The middle of a 2 kW motor's case holds the stator and gives off its heat in still air, with no fan. End shields, 110 mm square with corners recessed beyond 36 mm from the centre lines, seat at z = 0 and z = 118, each with a 104 mm recess 2.5 deep. The stator stack is 100.09 mm across and lies at z = 8 to 98, with a nose on +X 5 wide and 0.8 high; winding heads 96.4 mm across stand out at both ends. Four M5 through-bolts pass at (29.5, 48) and its quarter turns, and an M5 earth screw enters from the rear at (29.5, -48). It must hold the stack against 19.1 N m from cold to 130 °C. Make 2,000 a year, for dusty, splashed places.

Everything except the ends runs lengthwise, so I extrude it in 6063, which conducts heat well and needs no draft in the bore. Each side has a smooth band 22 mm wide between two groups of five grooves, 2 mm deep, for more cooling surface; the corner recesses have small flutes. Ports for the bolts and a groove for the stator's nose come with the section. The groove is extruded undersize and broached after boring, since the nose has only 0.1 mm of play and an extrusion strays by a few tenths.

The 100 mm bore is machined and shrunk on the stack with 0.09 mm. Aluminium outgrows steel by about 0.0011 mm a degree here, so the grip fades some 80 degrees above room temperature. Epoxy in the joint, the nose in its groove and a snap ring behind the stack are then to hold it. The ring has to pass the rear winding head, which is 96.4 mm across. Squeezed into the 100 mm bore, the standard ring's 3.2 mm wire would leave only 93.6 mm inside, so the ring must be ordered in 1.5 mm wire, which leaves 97 mm. Its groove is 102 mm across and 1.6 wide, from z = 98; sprung out into it, the wire still stands 0.5 mm over the stack's edge. In front, the bore steps down to 98 mm as a stop, which the winding heads still pass.

Male registers, 103.94 mm across and 2 long, centre both shields. The outside is anodised, so the earth screw gets a bare M5 thread, 14 mm deep.

CAD program (FreeCAD, mm):

```python
"""Motor body."""

import math
import FreeCAD as App
import Part
from FreeCAD import Vector

PLAY = 0.06  # a spigot under its recess
LEAD = 0.5  # lead-in chamfer
EDGE = 0.3  # broken edge
PITCH = {3: 0.5, 4: 0.7, 5: 0.8, 6: 1, 10: 1.5, 12: 1.5}  # ISO metric; M12 is a fine thread
CLEARANCE = {3: 3.2, 4: 4.5, 5: 5.5, 6: 6.6, 8: 9}
OUTPUT_HOUSING_L, RING_L = 46, 65
INPUT_AT = OUTPUT_HOUSING_L + RING_L
INPUT_L = 77
MOTOR_AT = INPUT_AT + INPUT_L
MOTOR_FLANGE_CORNERS = 152
FRONT_SHIELD_L = 17
FRAME, RECESS, RECESS_R, LUG_R = 110, 36, 8, 2.5
BODY_AT, BODY_L = MOTOR_AT + FRONT_SHIELD_L, 118
BAND, GROOVES, GROOVE_PITCH, GROOVE_W, GROOVE_DEPTH, RIB_R = 22, 5, 4.6, 2.8, 2, 0.5
FLUTES, FLUTE_FIRST, FLUTE_PITCH, FLUTE_W, FLUTE_DEPTH = 3, 44.5, 3.2, 2, 0.9
REGISTER_D, REGISTER_L, BODY_STEP_BORE = 104, 2, 98
TIE_AT = (29.5, 48)
TIE_SCREW = 5
EARTH_TIE = 5
EARTH_TIE_THREAD = 14
STATOR_D = 100
SHEET = 0.5
LAMINATIONS = 180
STACK_AT, STACK_L = BODY_AT + 8, SHEET * LAMINATIONS
PUNCH_R = 0.3
NOSE_W = 5
NOSE_H = 0.8
NOSE_PLAY = 0.1
STACK_GROOVE_D = 102  # for a snap ring of 1.5 wire, which passes the winding head when squeezed into the bore
STACK_GROOVE_W = 1.6
BODY_INSIDE = [(BODY_STEP_BORE, -REGISTER_L, EDGE), (BODY_STEP_BORE, STACK_AT - BODY_AT), (STATOR_D, STACK_AT - BODY_AT), (STATOR_D, BODY_L + REGISTER_L, LEAD)]


def polar(radius, angle):
    return radius * math.cos(math.radians(angle)), radius * math.sin(math.radians(angle))


def turn(point, angle):
    c, s = polar(1, angle)
    return point[0] * c - point[1] * s, point[0] * s + point[1] * c


TIE_HOLES = [turn(TIE_AT, 90 * k) for k in range(4)]
SPARE_HOLES = [(-x, y) for x, y in TIE_HOLES]
EARTH_TIE_HOLE = SPARE_HOLES[2]


def chamfered(points):
    """The corners of a closed (diameter, z) outline, each chamfered one as two."""
    corners = []
    for before, (d, z, *size), after in zip(points[-1:] + points, points, points[1:] + points[:1]):
        for other in (before, after) if size else ():
            share = size[0] / math.hypot((other[0] - d) / 2, other[1] - z)
            corners.append((d + (other[0] - d) * share, z + (other[1] - z) * share))
        corners += [] if size else [(d, z)]
    return corners


def section(outside, inside):
    """Half section of a turned piece, to revolve about Z."""
    points = [Vector(d / 2, 0, z) for d, z in chamfered(outside + inside[::-1])]
    return Part.Face(Part.makePolygon(points + points[:1]))


def rounded_shape(corners):
    """A closed outline of (x, y, radius)."""
    points = [Vector(x, y, 0) for x, y, r in corners]
    arcs = []
    for k, (x, y, r) in enumerate(corners):
        p = points[k]
        before = (points[k - 1] - p).normalize()
        after = (points[(k + 1) % len(points)] - p).normalize()
        half = before.getAngle(after) / 2
        reach = r / math.tan(half)
        middle = (before + after).normalize() * (r / math.sin(half) - r)
        arcs.append((p + before * reach, p + middle, p + after * reach))
    edges = []
    for arc, following in zip(arcs, arcs[1:] + arcs[:1]):
        edges.append(Part.Arc(*arc).toShape())
        edges.append(Part.LineSegment(arc[2], following[0]).toShape())
    return Part.Face(Part.Wire(edges))


def frame_corners(ribbed=False):
    """The motor's outline, a square with recessed corners; the body has grooves on each side of a smooth band and flutes in the recesses."""
    half = FRAME / 2
    eighth = []
    for k in range(GROOVES * ribbed):
        y = BAND / 2 + k * GROOVE_PITCH
        eighth += [(half, y, RIB_R), (half - GROOVE_DEPTH, y, 2 * RIB_R), (half - GROOVE_DEPTH, y + GROOVE_W, 2 * RIB_R), (half, y + GROOVE_W, RIB_R)]
    eighth.append((half, RECESS, LUG_R))
    for k in reversed(range(FLUTES * ribbed)):
        x = FLUTE_FIRST + k * FLUTE_PITCH
        eighth += [(x + FLUTE_W / 2, RECESS, RIB_R), (x, RECESS - FLUTE_DEPTH, RIB_R), (x - FLUTE_W / 2, RECESS, RIB_R)]
    quarter = eighth + [(RECESS, RECESS, RECESS_R - ribbed)] + [(y, x, r) for x, y, r in eighth[::-1]]
    return [(*turn(c, 90 * k), c[2]) for k in range(4) for c in quarter]


BODY_ENDS = [(REGISTER_D - PLAY, -REGISTER_L, LEAD), (REGISTER_D - PLAY, 0), (MOTOR_FLANGE_CORNERS, 0), (MOTOR_FLANGE_CORNERS, BODY_L), (REGISTER_D - PLAY, BODY_L), (REGISTER_D - PLAY, BODY_L + REGISTER_L, LEAD)]


def nose_shape(play=0):
    """The stator's nose on +X; with play, its groove in the body."""
    x = STATOR_D / 2 + NOSE_H + play
    y = NOSE_W / 2 + play
    return rounded_shape([(x - NOSE_W, -y, PUNCH_R), (x, -y, PUNCH_R), (x, y, PUNCH_R), (x - NOSE_W, y, PUNCH_R)])


BODY_PORTS = [(p, EARTH_TIE - PITCH[EARTH_TIE] if p == EARTH_TIE_HOLE else CLEARANCE[TIE_SCREW]) for p in TIE_HOLES + SPARE_HOLES]
STACK_END = STACK_AT + STACK_L
STACK_GROOVE = (STACK_GROOVE_D, STACK_END - BODY_AT, STACK_END - BODY_AT + STACK_GROOVE_W)

length = BODY_L + 2 * REGISTER_L
start = Vector(0, 0, -REGISTER_L)
body = rounded_shape(frame_corners(ribbed=True)).extrude(Vector(0, 0, length)).translated(start)
body = body.common(section(BODY_ENDS, BODY_INSIDE).revolve(Vector(0, 0, 0), Vector(0, 0, 1), 360))

cuts = [Part.makeCylinder(d / 2, length, Vector(*port, -REGISTER_L)) for port, d in BODY_PORTS]
cuts.append(nose_shape(NOSE_PLAY).extrude(Vector(0, 0, length)).translated(start))
cuts.append(Part.makeCylinder(STACK_GROOVE[0] / 2, STACK_GROOVE[2] - STACK_GROOVE[1], Vector(0, 0, STACK_GROOVE[1])))
cuts.append(Part.makeCylinder(EARTH_TIE / 2, EARTH_TIE_THREAD, Vector(*EARTH_TIE_HOLE, BODY_L - EARTH_TIE_THREAD)))
for tool in cuts:
    body = body.cut(tool)

result = body
Part.show(result)
```
